- Needed: 600 a year, one in each of a trailer's two drum brakes.
- It stands on the brake's steel backplate, between the heels of the two shoes, and carries the screws that take up lining wear.
- Datum: backplate face and brake centreline. The heels bear 24 mm either side of the centreline, 30 mm above the plate.
- Two bought screws, M12 x 1.75 with 15 mm of thread, point toward each other. Each has a star wheel, 24 mm in diameter and 7 mm thick, next to the heel.
- Each screw must be able to move out by 6 mm.
- Hardest stop: one heel pushes inward with 14 kN while the other gives 7 kN.
- Hot, with brake dust and some water.

Both screws share one axis, so a single tapped hole, M12 right through, serves them. It lies 30 mm above the foot.

The star wheels begin 17 mm from the centreline. A block 31.75 mm long ends at 15.9 mm and lets them turn. Each screw then has 13.9 mm of thread engaged when new, and 7.9 mm after its 6 mm of adjustment.

The unequal heels leave 7 kN pushing sideways. At the foot that gives 7,000 x 30 / 3,730 = 56 MPa, comfortable for S355 that is welded to the backplate.

Flat bar of 31.75 x 22.2 mm, sawn 41 mm high, leaves about 5 mm of steel beside and above the thread. Only drilling and tapping remain.

CAD program (OpenSCAD, mm):

```openscad
// Adjuster block. Welded to the backplate, it takes the thrust of both heels.

$fn = 96;

BACKPLATE_Z = -76;
SHOE_Z = -46;
ADJUSTER_BLOCK = [31.75, 22.225, 41];

length = ADJUSTER_BLOCK[0];
width = ADJUSTER_BLOCK[1];
height = ADJUSTER_BLOCK[2];
z = SHOE_Z - BACKPLATE_Z;
eps = 0.01;

difference() {
    translate([-length / 2, -width / 2, 0])
        cube([length, width, height]);

    // M12 adjuster hole
    translate([0, 0, z])
        rotate([0, 90, 0])
            cylinder(d = 12, h = length + 2 * eps, center = true);
}
```
